Six hundred beds a year are needed, two for each bench robot, to locate the guide rail of a moving table on an 8 mm steel strip. From the bed's centre on the strip's top, end plates meet it at y ±203 with M4 screws at x ±38, z 5.5. The rail, 15 wide and 404 long, lies at x −14 with its underside at z 3. Its M3 screws, every 40 mm from y −180 to 180, pass into the steel. M5 screws at x ±42.5, y −119 and 121, hold the bed, and 4 mm dowels rise at (42.5, −128) and (−42.5, 130). A saddle passes at z 10.7 and at x ±51; a belt clamp passes at z 2.8 between x 14 and 33. Pulley, idler and sensor need up to 26 mm of width at x 19, behind y 181 and ahead of y −128. The rail carries 225 N, off centre.

The section is constant apart from holes and notches, so it is extruded in 6063-T6, 100 mm wide and 406 long. Its 2 mm floor leaves 0.8 mm under the belt clamp. Two side walls, 16 wide and 10 high, stay 0.7 mm below the saddle and give room for the M5 heads and the end plates' threads.

An extruded face is not straight enough for a rail. I mill the seat to z 3 and leave a shoulder 2 mm high beside it, against which the rail is pressed while its screws are tightened. Those screws pass through into the steel, so the bed is only squeezed under the rail and its soft floor needs no threads.

One dowel enters a round hole of 4.01 mm. The other enters a slot that points at the first, so it sets the angle without fighting small errors in their distance. The notches for pulley, idler and sensor run out at the ends.

CAD program (FreeCAD, mm):

```python
"""Y bed."""

import FreeCAD as App
import Part
from FreeCAD import Vector

UP = Vector(0, 0, 1)
DOWN = Vector(0, 0, -1)


def both(half, middle=0):
    return (middle - half, middle + half)


def row(count, pitch, middle=0):
    return tuple(middle + pitch * (k - (count - 1) / 2) for k in range(count))


def grid(*axes):
    """Every point that the given x, y and z values make."""
    xs, ys, zs = (a if isinstance(a, tuple) else (a,) for a in axes)
    return [Vector(x, y, z) for x in xs for y in ys for z in zs]


PITCH = {2.5: 0.45, 3: 0.5, 4: 0.7, 5: 0.8, 6: 1, 8: 1.25}
TAP_DRILL = {2.5: 2.05, 3: 2.5, 4: 3.3, 5: 4.2, 6: 5, 8: 6.8}
CLEARANCE = {2.5: 2.9, 3: 3.4, 4: 4.5, 5: 5.5, 6: 6.6, 8: 9}
COUNTERBORE = {2.5: 5.1, 3: 6.1, 4: 7.6, 5: 9.5}
DOWEL_SLIP = 4.01
DOWEL_SLOT_W = 4.03
DOWEL_FLOAT = 0.5
FRAME_Y = -35
CROSS_REACH = 145
CROSS_DECK_Y = -25
GUIDES = {12: (8, 25, 13, 27, 45.4, 20, 20, 3.5), 15: (10, 40, 16, 32, 42, 25, 20, 4)}
DATUM_H = 2
Y_MIDDLE = -36
Y_HALF_L = 203
Y_HALF_W = 50
Y_STROKE = 300
Y_BED_H = 10
Y_BED_PORT = (38, 5.5)
Y_RAIL_X = -14
Y_RAIL_L = 404
Y_PAD = 3
Y_BED_SCREW_X = 42.5
Y_BELT_X = 19
Y_MOTOR = 194
Y_CLAMP = 9
Y_BED_SCREW_Y = both(CROSS_REACH + CROSS_DECK_Y, FRAME_Y - Y_MIDDLE)
CROSS_DOWEL_Y = -16
Y_DOWELS = [Vector(-end * Y_BED_SCREW_X, FRAME_Y - Y_MIDDLE + end * (CROSS_REACH + CROSS_DOWEL_Y), 0) for end in (-1, 1)]
Y_RAIL_SEAT = (Y_RAIL_X - 7.5, Y_RAIL_X + 9)


def holes(out, points, d, depth):
    return [Part.makeCylinder(d / 2, depth, p, -out) for p in points]


def cones(out, points, depth, wide, narrow, height):
    return [Part.makeCone(wide / 2, narrow / 2, height, p - out * depth, -out) for p in points]


def blind_tapped(out, points, m, depth):
    """A thread at its major diameter, with the tap drill and its point below."""
    return (holes(out, points, m, depth)
            + holes(out, points, TAP_DRILL[m], depth + 2 * PITCH[m])
            + cones(out, points, depth + 2 * PITCH[m], TAP_DRILL[m], 0, 0.3 * TAP_DRILL[m]))


def slot(a, b, width):
    along = (b - a).normalize()
    tip = along * (width / 2)
    side = Vector(-tip.y, tip.x, 0)
    edges = [
        Part.LineSegment(a - side, b - side),
        Part.Arc(b - side, b + tip, b + side),
        Part.LineSegment(b + side, a + side),
        Part.Arc(a + side, a - tip, a - side),
    ]
    return Part.Face(Part.Wire([e.toShape() for e in edges]))


def dowel_slot(out, pair, depth):
    """Takes the second dowel of a pair and points at the first, so that it sets the angle and leaves their distance free."""
    first, second = pair
    reach = (first - second).normalize() * DOWEL_FLOAT
    return slot(second - reach, second + reach, DOWEL_SLOT_W).extrude(-out * depth)


def counterbored(out, points, m, depth, sink):
    return holes(out, points, CLEARANCE[m], depth) + holes(out, points, COUNTERBORE[m], sink)


def rail_holes(size, length, middle=0):
    pitch = GUIDES[size][1]
    return row(int((length - 10) // pitch) + 1, pitch, middle)


wall, pad, datum = 34, Y_RAIL_SEAT, Y_PAD + DATUM_H
corners = [(-Y_HALF_W, 0), (Y_HALF_W, 0), (Y_HALF_W, Y_BED_H), (wall, Y_BED_H), (wall, 2), (pad[1], 2), (pad[1], Y_PAD), (pad[0], Y_PAD),
           (pad[0], datum), (pad[0] - 3, datum), (pad[0] - 3, 2), (-wall, 2), (-wall, Y_BED_H), (-Y_HALF_W, Y_BED_H)]
profile = Part.makePolygon([Vector(x, -Y_HALF_L, z) for x, z in corners + corners[:1]])
part = Part.Face(profile).extrude(Vector(0, 2 * Y_HALF_L, 0))

# long edges on top of the walls, then those at their feet
top = [e for e in part.Edges if e.Length > 2 * Y_HALF_L - 0.01 and abs(e.CenterOfMass.z - Y_BED_H) < 0.01]
part = part.makeFillet(1, top)
feet = [e for e in part.Edges if e.Length > 2 * Y_HALF_L - 0.01
        and abs(abs(e.CenterOfMass.x) - wall) < 0.01 and abs(e.CenterOfMass.z - 2) < 0.01]
part = part.makeFillet(0.5, feet)

for start, end in ((Y_MOTOR, 220), (Y_CLAMP - Y_STROKE / 2, -220)):  # room for pulley, sensor and tensioner
    part = part.cut(slot(Vector(Y_BELT_X, start, 0), Vector(Y_BELT_X, end, 0), 26).extrude(UP * 2))

tools = holes(UP, grid(Y_RAIL_X, rail_holes(15, Y_RAIL_L), Y_PAD), CLEARANCE[3], Y_PAD)
tools += counterbored(UP, grid(both(Y_BED_SCREW_X), Y_BED_SCREW_Y, Y_BED_H), 5, Y_BED_H, 5.2)
tools += holes(DOWN, Y_DOWELS[:1], DOWEL_SLIP, Y_BED_H)
tools.append(dowel_slot(DOWN, Y_DOWELS, Y_BED_H))
for end in (-1, 1):
    tools += blind_tapped(Vector(0, end, 0), grid(both(Y_BED_PORT[0]), end * Y_HALF_L, Y_BED_PORT[1]), 4, 10)

result = part.cut(tools).removeSplitter()
Part.show(result)
```
